We need 150 plates a year to join a robot's base to its pedestal. The datum is the pedestal's axis.

From below comes a steel tube, 185 mm outside and 5 mm thick, to be joined for good to this plate and to another at its lower end. From above comes the robot's flat foot, 206 mm square, with four M10 bolts on a 176 mm square. At the rear a box on the robot's base, 144 mm wide and flush with the foot's underside, reaches out to 170 mm from the axis. Nuts of 16 mm across flats go on from underneath, with a spanner from the side.

If a drive fails, the robot can load the joint with 400 N m in any direction for a moment. The pedestal stands indoors.

A 216 mm square of S235 shows 5 mm of ledge round the robot's foot, except under the box at the rear, and welds to the tube without special care. Laser cutting gives outline and holes in one go; tumbling takes off the burr.

The worst load is along a diagonal, where one bolt pulls against its opposite, 249 mm away: 400 / 0.249 = 1.6 kN. The bolt lies 32 mm outside the tube, so the corner bends with 51 N m. Across the corner, next to the tube, the plate is 120 mm wide. At 6 mm thick its section modulus is 720 mm³, and the stress is 71 MPa against a yield of 235.

The same 32 mm leaves room between nut and weld for a spanner. The bolt holes are 11 mm. A 20 mm hole in the centre vents the tube during welding.

The model, in build123d:

```python
"""Top plate."""

import math
from build123d import *

TOP_W, TOP_T = 216, 6
FOOT_BOLTS = 176
WAYS = {"+X": (1, 0, 0), "-X": (-1, 0, 0), "+Y": (0, 1, 0), "-Y": (0, -1, 0), "+Z": (0, 0, 1), "-Z": (0, 0, -1)}


def spot(way, level, u=0, v=0):
    """The point at that level along an axis; u and v are the two other coordinates, in their order."""
    return Vector({"X": (level, u, v), "Y": (u, level, v), "Z": (u, v, level)}[way[-1]])


def face_at(way, level, u=0, v=0):
    """The plane there that looks that way."""
    return Plane(spot(way, level, u, v), x_dir=spot(way, 0, 1, 0), z_dir=WAYS[way])


def corners(a, b, at=(0, 0)):
    """The four corners of an a x b pattern."""
    return [(at[0] + i * a / 2, at[1] + j * b / 2) for i, j in ((-1, -1), (1, -1), (1, 1), (-1, 1))]


def rod(axis, d, start, end, at=(0, 0), end_d=None):
    """A cylinder or cone along an axis, between two levels."""
    plane = face_at(("+" if end > start else "-") + axis[-1], start, *at)
    return Solid.make_cone(d / 2, end_d / 2, abs(end - start), plane) if end_d else Solid.make_cylinder(d / 2, abs(end - start), plane)


def rounded(points, radii):
    """A closed outline through points in space, with a radius at each corner."""
    points, ends, edges = [Vector(p) for p in points], [], []
    for k, (p, r) in enumerate(zip(points, radii)):
        a, b = (points[k - 1] - p).normalized(), (points[(k + 1) % len(points)] - p).normalized()
        half = math.acos(a.dot(b)) / 2
        ends.append((p + a * (r / math.tan(half)), p + (a + b).normalized() * (r / math.sin(half) - r), p + b * (r / math.tan(half))))
    for k, r in enumerate(radii):
        edges += [Edge.make_three_point_arc(*ends[k])] if r else []
        edges.append(Edge.make_line(ends[k][2], ends[(k + 1) % len(ends)][0]))
    return Wire(edges)


def prism(axis, outline, start, end):
    """A block along an axis, between two levels. outline: u0, v0, u1, v1 and the corners' radius."""
    u0, v0, u1, v1, r = outline
    rim = rounded([spot(axis, start, u, v) for u, v in ((u0, v0), (u1, v0), (u1, v1), (u0, v1))], [r] * 4)
    return Solid.extrude(Face(rim), spot(axis, end - start))


CLEAR = {2.5: 2.9, 3: 3.4, 4: 4.5, 5: 5.5, 6: 6.6, 8: 9, 10: 11}
CENTRE = (0, 0)


def square(half, at=CENTRE):
    return (at[0] - half, at[1] - half, at[0] + half, at[1] + half, 0)


def sheet(outline, thick, holes=(), windows=()):
    """A flat piece: holes are (diameter, points)."""
    with BuildPart() as flat:
        add(prism("Z", outline, 0, thick))
        add([prism("Z", window, 0, thick) for window in windows] + [rod("Z", d, 0, thick, at) for d, points in holes for at in points], mode=Mode.SUBTRACT)
    return flat.part


VENT = (20, [CENTRE])  # lets the welded column breathe
TOP_PLATE = ((*square(TOP_W / 2)[:4], 3), TOP_T, [(CLEAR[10], corners(FOOT_BOLTS, FOOT_BOLTS)), VENT])

result = sheet(*TOP_PLATE)
```
